- Front half of the inner segment of a clear robot thumb; the back half mirrors its outline.
- Datum: the pivot's axis, in the plane where the halves meet; x to the outer joint, y to the palm, z to the front.
- Outline in that plane: ±13.3 mm at the pivot, ±11.5 mm at the outer joint.
- The back half has two pegs, 1.8 mm across and 1.6 mm high, at (15, −9.6) and (22, 9.6).
- A fixed block 13 mm thick stands centred on the pivot. Its stop face lies at −93.5° when the thumb is open, and must be met 2.5° later.
- The 3 mm pivot pin ends at z = 9.5 and turns with the segment.
- Outer joint at x = 38: a 2 mm pin turns here, held by ears that start at z = 7 and reach 10 mm round it.
- A link's 2 mm pin swings 30° about that joint at 4.5 mm radius, from −118°. The link fills z = 0 to 3.05, and its eye round the pin is 4.2 mm across.
- 10 N on the thumb's tip puts about 40 N on this half's joint hole.
- 50 a year; its works should be visible.

Clear resin, printed and polished, shows the works and needs no tooling. The outside is printed upward, so the supports scar only the hollow, and the general wall is 1.5 mm.

At the pivot the mouth is cut 6.75 mm deep, which leaves 0.25 mm beside the block. Its rear edge lies at −91°, so it meets the stop 2.5° after the stroke ends. The wall outside the block is thickened to a solid disc 18 mm across. It holds the pivot pin in a blind 3.1 mm hole, where it is glued.

At the outer joint the half narrows to 6.75 mm, so that the ears can pass outside. A 6 mm boss reaches in to z = 3.75. It lengthens the joint's bearing to 3 mm: 40 / (2 × 3) is under 7 MPa. It also keeps the link in its layer, with 0.7 mm of play. The link's eye comes no nearer the joint than 4.5 − 2.1 = 2.4 mm, so a boss of 4.8 mm would miss it; this one overlaps the eye by 0.6 mm and ends 0.2 mm short of the slot. The link's pin runs in a curved slot 2.6 mm wide, with 2.1 mm of resin between slot and joint hole. One round socket and one slot take the pegs, so their spacing needn't be exact.

The part in CadQuery (millimetres):

```python
"""Thumb base front."""

import math
import cadquery as cq

FAR = 60  # reach of a cut that goes right through
PIN_D, THUMB_PIN_D = 2, 3
RUN = 0.1
PRINT_RUN = 0.2
PEG_D, PEG_H, PEG_PLAY, PEG_SLOT = 1.8, 1.6, 0.25, 0.6  # two pegs set printed halves to each other: one in a hole, one in a slot
THUMB_MOUTH, OVERRUN = (-106, 110), 2.5  # a base segment's back edge when open and front edge when shut; the block stops it so much further on
NECK_W = 9
LINK_T = 3
SIDE_PLAY, SKIN, RIB = 0.25, 1.5, 1.2
THUMB_W = 13
ANCHOR, ANCHOR_ANGLE = 4.7, 60
CRANK, CRANK_ANGLE = 4.5, -118
CHEEK = THUMB_W / 2 + SIDE_PLAY
ROOM = 11.3
LENGTH, REST, BEND = 38, -15, 26
# rows of the segment: place along it, its back and its pad side, half its width
BASE = [(-13.3, -13.3, 13.3, 11), (6, -13.3, 13.3, 11), (20, -12.8, 13, 11), (34, -11.5, 11.5, 10.8), (49.5, -11.5, 11.5, 10.8)]
FULLNESS = 2.6  # of the outline: 2 for an ellipse, more for a fuller one
OUTER_R = 11.6
THUMB_SHUT = 15  # the segment's angle when folded in; when open it is the digit's rest
PIVOT_FRONT = 9.5
PEGS = [(15, -9.6), (22, 9.6)]


def section(x, y0, y1, z1, mid):
    """The half outline across X: y0 to y1 wide at height mid, and up to z1 high."""
    y, half = (y0 + y1) / 2, (y1 - y0) / 2
    fine = []
    for k in range(401):
        t = k * math.pi / 400
        rise = abs(math.sin(t)) ** (2 / FULLNESS) if 0 < k < 400 else 0
        across = y + half * math.copysign(abs(math.cos(t)) ** (2 / FULLNESS), math.cos(t))
        fine.append(cq.Vector(x, across, mid + rise * (z1 - mid)))
    run = [0]
    for a, b in zip(fine, fine[1:]):
        run.append(run[-1] + (b - a).Length)
    points = [fine[0]]
    for k in range(1, 12):
        s = run[-1] * k / 12
        i = next(j for j, r in enumerate(run) if r > s) - 1
        points.append(fine[i] + (fine[i + 1] - fine[i]) * ((s - run[i]) / (run[i + 1] - run[i])))
    points.append(fine[-1])
    ways = [cq.Vector(0, 0, way * run[-1] / 12) for way in (1, -1)]
    arch = cq.Edge.makeSpline(points, tangents=ways, parameters=list(range(13)), scale=False)
    return cq.Wire.assembleEdges([arch, cq.Edge.makeLine(points[-1], points[0])])


def rounded(row, depth):
    """Rows that close an end as a barrel about Z."""
    x, y0, y1, z1 = row
    y, out = (y0 + y1) / 2, []
    for f in (0.12, 0.2, 0.3, 0.4, 0.5, 0.6, 0.7, 0.8, 0.87, 0.93, 0.97, 0.99, 1):
        out_by = math.sqrt(1 - f * f)
        fz = (1 - out_by**FULLNESS) ** (1 / FULLNESS)
        out.append((x + depth * (1 - out_by), y + (y0 - y) * f, y + (y1 - y) * f, z1 * fz))
    return out


def even(rows, count):
    """Rows at even steps, on curves through the given ones that never overshoot them."""
    steps = [math.hypot(b[0] - a[0], max(abs(v - u) for u, v in zip(a[1:], b[1:]))) for a, b in zip(rows, rows[1:])]
    rates = [[(v - u) / h for u, v in zip(a, b)] for a, b, h in zip(rows, rows[1:], steps)]
    slopes = [rates[0], *([2 * p * q / (p + q) if p * q > 0 else 0 for p, q in zip(a, b)] for a, b in zip(rates, rates[1:])), rates[-1]]
    out = []
    for i in range(count):
        s, k = i * sum(steps) / (count - 1), 0
        while k < len(steps) - 1 and s > steps[k]:
            s, k = s - steps[k], k + 1
        t, h = s / steps[k], steps[k]
        out.append([(1 + 2 * t) * (1 - t) ** 2 * a + t * (1 - t) ** 2 * h * p + t * t * (3 - 2 * t) * b + t * t * (t - 1) * h * q for a, b, p, q in zip(rows[k], rows[k + 1], slopes[k], slopes[k + 1])])
    return out


def body(rows, wall=0.0, count=22):
    """A smooth solid along X through the rows, above Z = 0; with a wall, the room inside it."""
    barrel, tongue = rows[0][2], rows[-1][2]
    inner = []
    for k, r in enumerate(rows):
        a, b = rows[max(k - 1, 0)], rows[min(k + 1, len(rows) - 1)]
        inset = [wall * math.hypot(1, (b[i] - a[i]) / (b[0] - a[0])) for i in (1, 2, 3)]
        inner.append((r[0], r[1] + inset[0], r[2] - inset[1], r[3] - inset[2]))
    first, *middle, last = inner
    start = rounded((first[0] + wall, *first[1:]), barrel - wall)
    end = rounded((last[0] - wall, *last[1:]), wall - tongue)
    sink = 0.3 if wall else 0  # a half's room reaches past the parting
    wires = [section(*r, -sink) for r in even(start + middle + end[::-1], count)]
    return cq.Workplane(obj=cq.Solid.makeLoft(wires))


def rounds(z, places, d, length):
    """Bosses or holes that start at that height and run up."""
    return cq.Workplane("XY", origin=(0, 0, z)).pushPoints(places).circle(d / 2).extrude(length)


def polar(r, degrees):
    return complex(r * math.cos(math.radians(degrees)), r * math.sin(math.radians(degrees)))


def xy(point):
    return (point.real, point.imag)


def angle_of(point):
    return math.degrees(math.atan2(point.imag, point.real))


def reach(centre, radius, other, length):
    """The point at that radius from the centre that a link of that length reaches from the other point."""
    way = other - centre
    turn = math.acos((radius**2 + abs(way) ** 2 - length**2) / (2 * radius * abs(way)))
    return centre + polar(radius, angle_of(way) + math.degrees(turn))


def curl(flex):
    """The middle joint's angle from open, for an angle at the knuckle."""
    anchor = polar(ANCHOR, ANCHOR_ANGLE)
    link_length = round(abs(polar(LENGTH, REST) + polar(CRANK, REST + CRANK_ANGLE) - anchor), 2)
    joint = polar(LENGTH, REST + flex)
    pin = reach(joint, CRANK, anchor, link_length)
    return angle_of((pin - joint) / polar(1, REST + flex + CRANK_ANGLE))


full_curl = curl(THUMB_SHUT - REST + OVERRUN)
full_bend = BEND + full_curl


def swing(z, radius):
    """The room that the round-ended outer segment takes about its joint, from that height up."""
    middle = LENGTH + polar(FAR / 2, full_bend)
    return (
        cq.Workplane("XY", origin=(*xy(middle), z))
        .slot2D(FAR + 2 * radius, 2 * radius, full_bend)
        .extrude(FAR)
    )


ear = 0.94 * OUTER_R + 0.35

room = (
    body(BASE, SKIN)
    .cut(swing(CHEEK - SKIN, ear + RIB))
    .cut(rounds(CHEEK, [(0, 0)], 18, FAR))
    .cut(rounds(CHEEK - NECK_W / 2 + LINK_T / 2, [(LENGTH, 0)], PIN_D + 4, FAR))  # the joint's boss, broad enough to guide the link's eye as well
    .cut(rounds(-1, PEGS, PEG_D + 2.4, FAR))
)

# mouth for the knuckle block
back, front = THUMB_MOUTH[0] - REST, THUMB_MOUTH[1] - THUMB_SHUT
mouth = (
    cq.Workplane("XY")
    .polyline([(0, 0), xy(polar(FAR, front)), (-FAR, 0), xy(polar(FAR, back))])
    .close()
    .extrude(CHEEK, both=True)
    .union(cq.Workplane("XY").circle(ROOM).extrude(CHEEK, both=True))
)

# the link pin swings in this slot
slot_start = CRANK_ANGLE - 2
slot_end = slot_start + full_curl + 4
slot_middle = (slot_start + slot_end) / 2
slot_outer, slot_inner = CRANK + (PIN_D + 0.6) / 2, CRANK - (PIN_D + 0.6) / 2
pin_slot = (
    cq.Workplane("XY", origin=(LENGTH, 0, 0))
    .moveTo(*xy(polar(slot_outer, slot_start)))
    .threePointArc(xy(polar(slot_outer, slot_middle)), xy(polar(slot_outer, slot_end)))
    .tangentArcPoint(xy(polar(slot_inner, slot_end)), relative=False)
    .threePointArc(xy(polar(slot_inner, slot_middle)), xy(polar(slot_inner, slot_start)))
    .tangentArcPoint(xy(polar(slot_outer, slot_start)), relative=False)
    .close()
    .extrude(FAR)
)

half = (
    body(BASE)
    .cut(room)
    .cut(swing(CHEEK, ear))  # room for the outer segment's ear
    .cut(mouth)
    .cut(pin_slot)
    .cut(rounds(0, [(LENGTH, 0)], PIN_D + PRINT_RUN, FAR))
    .cut(rounds(0, [(0, 0)], THUMB_PIN_D + RUN, PIVOT_FRONT))
)

# a round hole for the first peg, and a slot toward it for the second
peg_hole_d, peg_depth = PEG_D + PEG_PLAY, PEG_H + 0.4
peg_slot = (
    cq.Workplane("XY")
    .pushPoints([PEGS[1]])
    .slot2D(PEG_SLOT + peg_hole_d, peg_hole_d, angle_of(complex(*PEGS[1]) - complex(*PEGS[0])))
    .extrude(peg_depth)
)

result = half.cut(rounds(0, [PEGS[0]], peg_hole_d, peg_depth)).cut(peg_slot)
```
